Inside a robot's base, a loose loop of greased power and signal wires lies over a coated steel floor plate and shifts across it each time the robot turns, up to 155° either way. This part goes between the two, so that the wires, at up to 220 V, glide and stay insulated from the steel. The plate is flat, 346 mm across, and closes a round opening of 312 mm on the same centre; a gasket fills the ring outside the opening and must lie on bare plate, the loop stays within about 140 mm of the centre and weighs under 3 kg, and 300 robots a year need one each.

The load is small, so the part needs only a smooth, insulating surface that stays put. A PET film of 0.5 mm gives both and takes almost no height from the loop. It is self-adhesive: screws would put holes and heads under the moving wires.

It is a plain disc, cut from film, 310 mm across. That covers the whole area where the loop can lie and leaves 1 mm all round to the opening's edge, so a disc stuck on slightly off centre still stays clear of the gasket. With no holes or direction, it can't be fitted the wrong way round.

CAD program (FreeCAD, mm):

```python
"""Floor liner."""

import FreeCAD as App
import Part
from FreeCAD import Vector

CENTRE = (0, 0)
FLOOR_OPENING = 312
LINER = 0.5

result = Part.makeCylinder((FLOOR_OPENING - 2) / 2, LINER, Vector(*CENTRE, 0))
Part.show(result)
```
